Two parallel conveyor screws in a slide stainer need a support at their free end. The motor and the thrust bearing are at the other end. Positions are in mm from the front screw's axis, x back and z up.
- Bushes: at (0, 0) and (102, 0), shank 12.06 diameter and 4 long, pressed in from the inner side, with a flange.
- Chassis and panel flanges lie on the outer face. M3 screws pass through them into this part at (−5, −90), (95, −90), (115, −68) and (115, −28).
- The folded end of a shelf lies on the inner face, with M3 nuts at (−9, −34) and (101, −34).
- Floor at z −104; panel face at x 127.
- Load: up to 20 N radially on each bush, from the screw's weight and a hand on it.
- Damp air with methanol vapour; 1,000 a year.

One flat plate can hold both bushes, so their spacing is set by drilling and not by folding or assembly. It is 6061-T6, laser cut to outline, with the threads drilled and tapped and the bush bores drilled and reamed to 12 H7, then anodised against the damp. A drill alone can cut wide enough to lose the bushes' 0.06 mm press.

Thickness is 4 mm. That supports the whole bush shank and gives an M3 thread eight turns, so the four outer screws need no nuts. Load doesn't set it: 20 N on a 12 × 4 mm seat is 0.4 MPa.

The outline is 143 × 114 mm with 3 mm corners. It stops 3 mm short of both floor and panel, so the plate locates only by its screws and never by a cut edge. Above the bushes 7 mm of metal remains. The two shelf holes are 3.4 mm clearance holes, because those nuts are in the shelf.

The part in CadQuery (millimetres):

```python
"""End plate, drawn with x back and y up. The front screw's axis is at (75, 140); the outer face is at z = 0."""

import cadquery as cq

BASE = 36
PLATE_IN, PLATE_OUT = 196, 200
PANEL_X = 202
SIDE_SCREWS, PANEL_SCREWS, SHELF_SCREWS = [(70, 50), (170, 50)], [(190, 72), (190, 112)], [(66, 106), (176, 106)]
CLEAR = {3: 3.4, 4: 4.5}
TRACK_X, SPIRAL_GAP, AXIS_Z = 126, 102, 140
FRONT_X, REAR_X = TRACK_X - SPIRAL_GAP / 2, TRACK_X + SPIRAL_GAP / 2
BUSH_D = 12


def rect(u, v):
    """A rectangle from u[0] to u[1] and from v[0] to v[1]."""
    return (
        cq.Workplane("XY")
        .center(sum(u) / 2, sum(v) / 2)
        .rect(abs(u[1] - u[0]), abs(v[1] - v[0]))
    )


result = (
    rect((56, PANEL_X - 3), (BASE + 3, AXIS_Z + 13))
    .extrude(PLATE_OUT - PLATE_IN)
    .edges("|Z")
    .fillet(3)
    .faces(">Z")
    .workplane(origin=(0, 0, 0))
    .pushPoints([(FRONT_X, AXIS_Z), (REAR_X, AXIS_Z)])
    .hole(BUSH_D)
    .pushPoints(SIDE_SCREWS + PANEL_SCREWS)
    .hole(3)
    .pushPoints(SHELF_SCREWS)
    .hole(CLEAR[3])
)
```
